We need the threaded counterpart that holds a guide rail down on an aluminium frame. The rail is 870 mm long with fifteen 7 mm holes at 60 mm pitch, centred on its length. M6 × 25 screws come down through it, and their tips reach 9.7 mm below the rail's seat.

Under the seat, the frame has a slot along its whole length: a neck 7 mm wide and 3.5 mm deep, then a room 12.8 mm wide and 7 mm high, with corners rounded 0.5 mm. It is open at the frame's ends only.

A runner block can lift the rail with 5.4 kN, at worst over a single screw. Screws are tightened to 9.6 Nm. The fitter can't see into the slot once the rail is on. Quantity: 1,600 a year.

Fifteen loose nuts would have to be found blind under the rail. One bar as long as the rail solves that: with the ends flush, all fifteen holes line up.

It is bright C45 flat bar, 12 × 6, sawn to 870 mm, then drilled and tapped M6 in a jig. The stock section needs no milling. It slides in the 12.8 × 7 room and bears on about 2 mm of flat lip at each side of the neck.

The screw tip reaches 6.2 mm below the bar's top, so all but the screw's bevelled tip is used, nearly one screw diameter in steel. At 9.6 Nm a screw pulls about 9.6 / (0.2 × 0.006) = 8 kN, more than the 5.4 kN lift. The tip still has 0.8 mm to the slot's floor. The bar is blackened.

The part in CadQuery (millimetres):

```python
"""Nut bar. z = 0 is its top, which lies 3.5 mm below the rail's seat."""

import cadquery as cq

RAIL_L = 870
RAIL_PITCH = 60
RAIL_HOLES = 15
NUT_BAR_W, NUT_BAR_H = 12, 6  # one under each rail, of its length and tapped to its holes
RAIL_X = [(i - (RAIL_HOLES - 1) / 2) * RAIL_PITCH for i in range(RAIL_HOLES)]

result = (
    cq.Workplane("XY")
    .rect(RAIL_L, NUT_BAR_W)
    .pushPoints([(x, 0) for x in RAIL_X])
    .circle(6 / 2)
    .extrude(-NUT_BAR_H)
)
```
